- Lifting arms of a toy loader: 150 g in a bucket 203 mm ahead of the pivot, pushed up by two struts with 12 N each.
- Datum: pivot on the centreline, boom level. Millimetres; both sides alike.
- Mount: cheeks with inner faces 25.9 and 37.45 out, 4.5 mm holes. A web between them, 2.6 to 5.7 ahead, must stop the boom 13 degrees down and 60 up.
- Strut eyes: 84.5 ahead, 7.5 below, 31.5 out; 4.5 thick, 4 mm hole, a 2.65 wide groove across each face, square to the strut.
- Tilt lever: 129.5 ahead, 2.5 above; a 4.5 mm clip hub, 31.5 long, on the centreline.
- Bucket carrier: 167.5 ahead, 61.7 below; discs from 37.05 out with 4.5 mm holes, and six slots 3.2 × 1.6 at 8.5 radius that must click, 23 degrees apart; with the bucket rolled back, the first lies 31 degrees above straight back.
- A bonnet 42 wide reaches 77 ahead.
- 100,000 a year, for sandpits.

Two cranked arms reach from the pivot over a knee and down to the carrier, tied by a cross member at the knees, ahead of the bonnet. I mould them in one piece of ABS as channels open below, with 1.9 mm sides under a 1.4 mm top (1.7 along the draw). The core then draws straight out, and slides form the outer faces and outer studs.

- **Roots:** each forks into two 3 mm plates with ramped 4.25 mm studs, which spring together between the cheeks. A heel and a tail meet the web's two faces at the ends of the swing.
- **Knees:** an opening in the top lets steel reach the strut's studs. These are 3.75 mm with flats 2.4 mm apart, so the grooved eye slides on while the strut hangs down and is trapped once it swings up.
- **Lever:** a 4.25 mm axle between two brackets.
- **Tips:** a ramped stud for each disc, and a low nose that clicks into its slots.

The part in CadQuery (millimetres):

```python
"""Boom."""

import cadquery as cq
from math import atan2, cos, degrees, radians, sin, tan


def polar(r, angle, at=(0, 0)):
    return at[0] + r * cos(radians(angle)), at[1] + r * sin(radians(angle))


def plus(a, b, k=1):
    return a[0] + k * b[0], a[1] + k * b[1]


def bearing(a, b):
    return degrees(atan2(b[1] - a[1], b[0] - a[0]))


DRAFT = 0.6
PLAY = 0.25
BORE = 4
HUB_BORE = 4.5
STUD, AXLE_D = BORE - PLAY, HUB_BORE - PLAY
ROD_GAP = 0.9
ROD_FLATS = 2.4
MARK = 0.3  # depth of an imitation pin's end
BOOM_AT, BARREL_AT, ROD_AT = (0, 77), (-10.5, 57), (-84.5, 69.5)
ROCKER_AT = (-129.5, 79.5)
CARRIER_AT = (-167.5, 15.3)
LIFT = 60
ALONG_STRUT = bearing(BARREL_AT, ROD_AT)
LOWERED = -13  # the bucket's floor lies level on the ground, 121 under the pivot
HEAD_WEB = (-5.7, -2.6, 49.5, 69)
ARM_Y, ARM_OUT, REAR_IN, FRONT_IN, BRACKET, BEAD = 31.5, (34.6, 36.5), (26.7, 28.6), (20.5, 22.4), (16, 18.2), 0.4
ARM_FACE = ARM_OUT[1] + BEAD
ROOT_R, ROOT_CHEEKS, ARM_ROOT, CREASE = 5.5, (26.2, 37.2), (-16.5, 7.9), (-10.8, -3.9)
KNEE, KNEE_R, FRONT_SLOPE, FLANGE, BOOM_PULL = (-104.2, 25.2), 6, 54, 1.7, 113
ACROSS = BOOM_PULL - 90
ROOT_PLATES, ROOT_STUDS, TAIL_TIP = ((ROOT_CHEEKS[0], 29.2), (34.2, ROOT_CHEEKS[1])), (24.3, 39.25), (10.6, -2.3)
ROOT_HEEL = [(-11.4, -9.7), *(polar(s, LOWERED - 90, polar(HEAD_WEB[0], LOWERED)) for s in (12, 7))]
ROOT_TAIL = [*(polar(s, LIFT - 90, polar(HEAD_WEB[1] + relief, LIFT)) for s, relief in ((7, 0.5), (11, 0), (13.2, 0))),
             *(polar(s, BOOM_PULL, TAIL_TIP) for s in (-1, 1))]
ARM_END, BRACKET_FRONT, CROSS_MEMBER, KNEE_WINDOW = -106, -44, (-13, 9), (-5, 14.5)  # along the top of the arm, from the knee
AXLE, EYE, TIP = (plus(p, BOOM_AT, -1) for p in (ROCKER_AT, ROD_AT, CARRIER_AT))
EYE_R, EYE_RIB, EAR_R, BRACKET_FOOT, TIP_RIBS, TIP_BOSS, TIP_STUD = 4.5, (2.5, 10.5), 4.7, (-124.6, -19.7), (-103, -89), 8, 40.2
ARM_BELLY = [(-154.8, -60.5, 6), (-99.7, -2.7, 2.5), polar(EYE_R, 235, EYE), polar(EYE_R, 10, EYE), (-82, 3.5, 5), CREASE]
KNEE_PLATE = [(-101.6, 20.7), (-113.5, 3.2), (-103, -20), (-75, -20), (-74, 2.5), (-81, 17.2)]
PIPE, PIPE_D, PIPE_OUT = [(-73.5, 7.5), (-69.5, -2), (-13.5, -8.2), (-11.3, -2.2)], 4, 38.4
SPAN = 60  # side views are prisms that reach this far to either side of the middle


def spine(s, depth=FLANGE):
    """The point under the top of the arm that lies s behind the knee (in front, if negative)."""
    return polar(-depth, BOOM_PULL, polar(s, FRONT_SLOPE if s < 0 else bearing(KNEE, ARM_ROOT), KNEE))


BOOM_MOULD = [polar(-8, ACROSS, TIP), spine(-104), spine(-3), spine(3), spine(89), polar(-4.4, ACROSS),
              polar(4.4, ACROSS), TAIL_TIP, polar(4, ACROSS, TAIL_TIP)], BOOM_PULL
AXLE_MOULD = [spine(-50), spine(-42.5), polar(-2, ACROSS, AXLE), polar(2, ACROSS, AXLE), spine(-28), spine(-8)], BOOM_PULL
ROOT_LIP = [spine(78, 1), spine(83, 3.6), spine(89.2, 3.6), spine(89.3, 1)]
EYE_MOULD = [polar(r, ACROSS, EYE) for r in (-6, 6)], BOOM_PULL
ROD_CORE = 4.5
DISC_R = 11.8
DISC_Y = (37.05, 39.15)
SLOT_FIRST = 31
SLOT_R = 8.5
SLOT_SIZE = (3.2, 1.6)
NOSE_CREST = 0.2
NOSE_DUMP = 25
NOSE_BACK = 15
NOSE_PRESS = 0.35
DISC_FACE = DISC_Y[0] + 0.2
CARRIER_WAY = 142  # the carrier goes on from this side, and ramps on studs and discs press the arms together


def outline(*corners, rounds=()):
    """A side-view prism through the corners, joined with circles (centre, diameter)."""
    shape = (
        cq.Workplane("XZ", origin=(0, SPAN, 0))
        .polyline([c[:2] for c in corners]).close()
        .extrude(2 * SPAN)
    )
    for x, z, r in (c for c in corners if len(c) == 3):
        shape = shape.edges("|Y").edges(cq.selectors.NearestToPointSelector((x, 0, z))).fillet(r)
    for centre, d in rounds:
        shape = shape.union(disc(centre, d))
    return shape


def disc(centre, d):
    return cq.Workplane("XZ", origin=xyz(centre, SPAN)).circle(d / 2).extrude(2 * SPAN)


def pad(shape, y0, y1):
    """The part of a side-view prism on the near side from y0 to y1."""
    return shape.intersect(cq.Workplane("XZ", origin=(0, -y0, 0)).rect(600, 600).extrude(y1 - y0))


def drafted(y0, y1, mould):
    """The room between y0 and y1, whose faces lean together by the draft on both sides of the parting line."""
    reach = min(40 * (y1 - y0), 90)
    lean = reach * tan(radians(DRAFT))
    section = [(0, y0), (reach, y0 + lean), (reach, y1 - lean), (0, y1), (-reach, y1 - lean), (-reach, y0 + lean)]
    line, pull = mould
    room = cq.Workplane("XY")
    for a, b in zip(line, line[1:]):
        wire = cq.Wire.makePolygon([cq.Vector(*xyz(polar(r, pull, a), -y)) for r, y in section], close=True)
        room = room.add(cq.Solid.extrudeLinear(wire, [], cq.Vector(*xyz(plus(b, a, -1)))))
    return room.combine()


def wall(shape, y0, y1, mould, flat=False):
    """A pad with draft on its faces; flat leaves the outer face, which a slide forms, without."""
    plate = pad(shape, y0 - 1, y1 if flat else y1 + 1)
    return plate.intersect(drafted(y0, y1 + 5 if flat else y1, mould))


def sloped(part, low, way, slope, side=1):
    """The part less a ramp on its outer (side 1) or inner face, which is lowest at the point (x, z, y) and rises away from the angle."""
    u, v = polar(slope, way)
    ramp = cq.Workplane(cq.Plane(origin=xyz(low, -low[2]), normal=(u, -side, v))).rect(40, 40).extrude(40)
    return part.cut(ramp)


def stud(at, y0, y1, way, drop, run=AXLE_D):
    """A pivot stud from y0 to y1; its end slopes back by drop toward the angle at which it enters."""
    side = 1 if y1 > y0 else -1
    return sloped(pad(disc(at, AXLE_D), y0, y1), (*polar(AXLE_D / 2, way, at), y1 - side * drop), way, drop / run, side)


def keyed(at, d, flats, angle):
    """A stud with two flats, which face the angle."""
    return disc(at, d).intersect(
        cq.Workplane("XZ", origin=xyz(at, SPAN))
        .transformed(rotate=(0, 0, angle))
        .rect(flats, d + 1)
        .extrude(2 * SPAN)
    )


def stud_pair(section, gap, reach):
    """The two studs that face each other in an eye of the lift strut."""
    return [pad(section, ARM_Y + way * gap, ARM_Y + way * reach) for way in (-1, 1)]


def stretch(s0, s1, depth=45):
    """The stretch of the arm between two places along its top, narrowing downward by the draft."""
    a, b = spine(s0), spine(s1)
    below = polar(-depth, BOOM_PULL + DRAFT, a), polar(-depth, BOOM_PULL - DRAFT, b)
    return outline(polar(20, BOOM_PULL, a), a, *below, b, polar(20, BOOM_PULL, b))


def nose():
    """The corners of the nose on an arm's tip, as (height, way across the slot); NOSE_PRESS above the disc's face it fills the slot."""
    foot, (dump, back) = DISC_FACE - ARM_FACE, (1 / tan(radians(flank)) for flank in (NOSE_DUMP, NOSE_BACK))
    rise = NOSE_PRESS + (SLOT_SIZE[1] - NOSE_CREST) / (dump + back)
    a, b = SLOT_SIZE[1] / 2 + NOSE_PRESS * dump, -SLOT_SIZE[1] / 2 - NOSE_PRESS * back
    return [(foot, a), (0, a + foot), (0, b - foot), (foot, b), (foot + rise, b + rise * back), (foot + rise, a - rise * dump)]


def make_boom():
    front, rear = CROSS_MEMBER
    arm = outline(spine(ARM_END, 0), spine(ARM_END, 4), *ARM_BELLY, ARM_ROOT, (*KNEE, KNEE_R), rounds=[(EYE, 2 * EYE_R)])
    flange = arm.intersect(outline(*BOOM_MOULD[0], (10, 60), (-200, 60)))
    root = outline(CREASE, polar(ROOT_R, 265), polar(ROOT_R, 80), polar(1.2, 116, ARM_ROOT), rounds=[((0, 0), 2 * ROOT_R)])
    stops = outline(spine(86.3), *ROOT_HEEL, (-2, -7.4), *ROOT_TAIL, polar(ROOT_R, 55), spine(89.5))
    ear = outline(spine(BRACKET_FRONT), BRACKET_FOOT, spine(front + 1, 15.5), spine(front + 1), spine(-26),
                  polar(EAR_R, 65, AXLE), polar(EAR_R, 200, AXLE), rounds=[(AXLE, 2 * EAR_R)])
    web = outline(spine(BRACKET_FRONT), BRACKET_FOOT, plus(BRACKET_FOOT, (0.9, 0.8)), spine(BRACKET_FRONT + 3.3))
    track = cq.Wire.makePolygon([cq.Vector(*xyz(p, SPAN)) for p in PIPE]).fillet(PIPE_D / 2 + 0.3)
    pipe = (
        cq.Workplane("XZ", origin=(0, SPAN, 0))
        .add(track.offset2D(PIPE_D / 2)).toPending()
        .extrude(2 * SPAN)
    )

    # Each arm is a channel, open below and wider in front, under a flange with a window at the knee
    boom = (
        pad(flange, REAR_IN[0] - BEAD, ARM_FACE)
        .union(pad(flange.intersect(stretch(-120, front + 1)), FRONT_IN[0] - BEAD, REAR_IN[0]))
        .cut(pad(stretch(*KNEE_WINDOW), REAR_IN[1], ARM_OUT[0]))
        .union(wall(arm, *ARM_OUT, BOOM_MOULD, flat=True))
        .union(wall(arm.intersect(stretch(front + 0.5, 95)), *REAR_IN, BOOM_MOULD))
        .union(wall(arm.intersect(stretch(-120, BRACKET_FRONT + 1)), *FRONT_IN, BOOM_MOULD))
    )

    # Knee plate
    boom = boom.union(pad(arm.intersect(outline(*KNEE_PLATE)), ARM_OUT[1], ARM_FACE))

    # Under the window, a rib on each cheek carries a stud for the rod; an imitation pin outside
    for y0, y1 in ((REAR_IN[0] + 0.5, ARM_Y - ROD_CORE / 2 - PLAY), (ARM_Y + ROD_CORE / 2 + PLAY, ARM_OUT[1] - 0.5)):
        boom = boom.union(wall(arm.intersect(stretch(*EYE_RIB)), y0, y1, EYE_MOULD))
    for pin in stud_pair(keyed(EYE, STUD, ROD_FLATS, ALONG_STRUT + 90), ROD_GAP, ROD_CORE / 2 + 1):
        boom = boom.union(pin)
    boom = boom.cut(pad(disc(EYE, STUD), ARM_FACE - MARK, ARM_FACE))

    # Forked root, with a ramped stud on each plate; a lip under the flange's end bears their spring
    fork = root.union(stops)
    boom = (
        boom.union(wall(fork, *ROOT_PLATES[0], BOOM_MOULD))
        .union(wall(fork, *ROOT_PLATES[1], BOOM_MOULD, flat=True))
        .union(pad(outline(*ROOT_LIP), REAR_IN[0] + 1, ARM_OUT[0] + 1))
    )
    for plate, end in zip(ROOT_PLATES, ROOT_STUDS):
        boom = boom.union(stud((0, 0), sum(plate) / 2, end, BOOM_PULL + 180, 1, AXLE_D / 2 - 0.1))

    # Imitation pipe, flat behind
    run = wall(pipe, ARM_OUT[0], PIPE_OUT, BOOM_MOULD, flat=True)
    boom = boom.union(run.faces("<Y").edges().fillet(PIPE_D / 2 - 0.2))

    # Tip: two ribs, a boss with a ramped stud for the carrier, and a pad with the nose for its disc
    for s in TIP_RIBS:
        boom = boom.union(pad(arm.intersect(stretch(s, s + 1.6, 7)), FRONT_IN[1] - 1, ARM_OUT[0] + 1))
    nose_width = SLOT_SIZE[0] - 0.3
    nose_plane = cq.Plane(
        origin=xyz(polar(SLOT_R, SLOT_FIRST, TIP), -ARM_FACE), xDir=(0, -1, 0), normal=xyz(polar(1, SLOT_FIRST))
    )
    boom = (
        boom.union(wall(disc(TIP, TIP_BOSS), ARM_OUT[0] - 1, ARM_FACE, BOOM_MOULD, flat=True))
        .union(pad(arm.intersect(disc(TIP, 2 * DISC_R - 1)), ARM_OUT[1], ARM_FACE))
        .union(stud(TIP, ARM_OUT[1], TIP_STUD, CARRIER_WAY, 2))
        .union(cq.Workplane(nose_plane).workplane(offset=-nose_width / 2).polyline(nose()).close().extrude(nose_width))
    )

    # Bracket with the rocker's axle, boxed to the arm by a roof and two webs
    boom = (
        boom.union(wall(ear, BRACKET[0], ARM_Y, AXLE_MOULD).intersect(drafted(0, BRACKET[1], BOOM_MOULD)))
        .union(pad(flange.intersect(stretch(BRACKET_FRONT, front + 1)), BRACKET[0] + 1, FRONT_IN[0]))
        .union(pad(web, BRACKET[0] + 1, FRONT_IN[0] + 1))
        .union(pad(arm.intersect(stretch(front, front + 2.2, 13)), BRACKET[0] + 1, REAR_IN[0] + 1))
        .union(pad(disc(AXLE, AXLE_D), 0, BRACKET[0] + 1))
    )

    # Cross member: the flange runs across at the knees, on two ribs
    boom = (
        boom.union(pad(flange.intersect(stretch(front, rear)), 0, REAR_IN[0]))
        .union(pad(arm.intersect(stretch(front, front + 2.2, 6)), 0, BRACKET[0] + 1))
        .union(pad(arm.intersect(stretch(rear - 2.2, rear, 10)), 0, REAR_IN[0] + 1))
    )
    return boom.mirror("XZ", union=True)


def xyz(point, y=0):
    return point[0], y, point[1]


result = make_boom()
```
